This plate closes the outer end of a linear motor and carries its fan, sensor and electronics. 60 a year.

Positions in mm from the motor's axis:

- Four 16 mm legs with M6 threads at (±38, ±65.8) carry it.
- Inner side: a 26 mm rubber stop at the centre takes up to 400 N.
- Outer side: a 60 mm fan on the axis, M4 screws 50 apart, bore 57, blowing inward.
- A 12.7 mm displacement sensor passes at (0, 39), centred on the legs within 0.4 mm. Its clamp has M3 screws at (−12, 34.5) and (−12, 43.5).
- M3 pillars at (39, ±30), (73, ±30) and (±16, −58).
- Cables pass at (66, ±41) in grommets for 12 mm holes in 5 mm panel.
- The cover round it is 183 mm inside.

Air and the end stop both want the centre. I leave a bar 20 mm wide across the fan's opening, with a 30 mm hub for the rubber stop, and half of the 57 mm circle stays open. Even as a beam that merely rests at both ends, the bar sees 400 × 57 / 4 = 5700 N mm, or about 80 MPa at its hub, well under the yield of 5052.

The outline is a 178 mm disc, clear of the cover. At 4.76 mm thick it suits the grommets and gives the M3 and M4 screws enough thread.

Laser cutting makes the outline and the plain openings. M6 clearance holes alone would leave 0.3 mm of play on the legs, and the sensor clamp's screws add 0.2 mm. So the underside gets four milled seats, 16.1 mm wide and 1 mm deep, for the legs: 0.05 mm of play a side. A fifth seat of 26.4 mm locates the rubber stop. The threads are tapped in the same set-up as the seats, so they share one datum.

CAD program (build123d, mm):

```python
"""End plate. The frame's legs stand in its seats, which centres the LVDT on its core."""

import math
from build123d import *

CLEARANCE = {3: 3.4, 4: 4.5, 5: 5.5, 6: 6.6, 8: 9}
SIGNAL_AT = (0, -58)
LEG_D = 16
LEG_R = 76
LEG_ANGLES = (60, 120, 240, 300)
BUMPER_D = 26
END_PLATE_D, END_PLATE_T, END_PLATE_BAR, END_PLATE_SEAT = 178, 4.76, 20, 1
LEAD_HOLE_D = 12
LEAD_HOLE_AT = (66, 41)
SIGNAL_POST_X = 16
FAN_S = 60
FAN_P = 50
FAN_BORE = 57
LVDT_Y = 39
LVDT_D = 12.7
HOLDER_SCREWS = ((-12, -4.5), (-12, 4.5))
BOARD_X = 56
BOARD_HOLES = (17, 30)
DOWN = (Align.CENTER, Align.CENTER, Align.MAX)


def polar(radius, angle):
    return radius * math.cos(math.radians(angle)), radius * math.sin(math.radians(angle))


def ring(radius, angles):
    return [polar(radius, a) for a in angles]


def corners(x, y):
    return [(x, y), (-x, y), (-x, -y), (x, -y)]


def at_height(z, points):
    return [(x, y, z) for x, y in points]


def on_face(normal, points):
    """Places for holes in a face that looks along normal."""
    return Locations(*[Plane(origin=p, z_dir=normal).location for p in points])


def hole(d, depth):
    Cylinder(d / 2, depth, align=DOWN, mode=Mode.SUBTRACT)


LEGS = ring(LEG_R, LEG_ANGLES)
FAN_SCREWS = corners(FAN_P / 2, FAN_P / 2)
BOARD_POSTS = [(BOARD_X + x, y) for x, y in corners(*BOARD_HOLES)]
SIGNAL_POSTS = [(SIGNAL_AT[0] + x, SIGNAL_AT[1]) for x in (-SIGNAL_POST_X, SIGNAL_POST_X)]
HOLDER_SCREWS_AT = [(x, LVDT_Y + y) for x, y in HOLDER_SCREWS]
LEAD_HOLES = [(LEAD_HOLE_AT[0], side * LEAD_HOLE_AT[1]) for side in (1, -1)]


def end_plate_outline():
    with BuildSketch() as air:
        Circle(FAN_BORE / 2)
        Rectangle(END_PLATE_BAR, FAN_S, mode=Mode.SUBTRACT)
        Circle(BUMPER_D / 2 + 2, mode=Mode.SUBTRACT)
        fillet(air.vertices().filter_by(lambda v: abs(v.Y) > 1), 2)
    with BuildSketch() as outline:
        Circle(END_PLATE_D / 2)
        add(air.sketch, mode=Mode.SUBTRACT)
        for d, places in ((CLEARANCE[6], LEGS), (LEAD_HOLE_D, LEAD_HOLES), (LVDT_D + 1, [(0, LVDT_Y)]), (CLEARANCE[3], HOLDER_SCREWS_AT)):
            with Locations(*places):
                Circle(d / 2, mode=Mode.SUBTRACT)
    return outline.sketch


END_PLATE_SEATS = [(LEG_D + 0.1, LEGS), (BUMPER_D + 0.4, [(0, 0)])]

with BuildPart() as plate:
    extrude(end_plate_outline(), amount=END_PLATE_T)
    for d, places in END_PLATE_SEATS:
        with on_face((0, 0, -1), at_height(0, places)):
            hole(d, END_PLATE_SEAT)
    for size, places in ((4, FAN_SCREWS), (3, BOARD_POSTS + SIGNAL_POSTS)):
        with Locations(*at_height(END_PLATE_T, places)):
            hole(size, END_PLATE_T)

result = plate.part
```
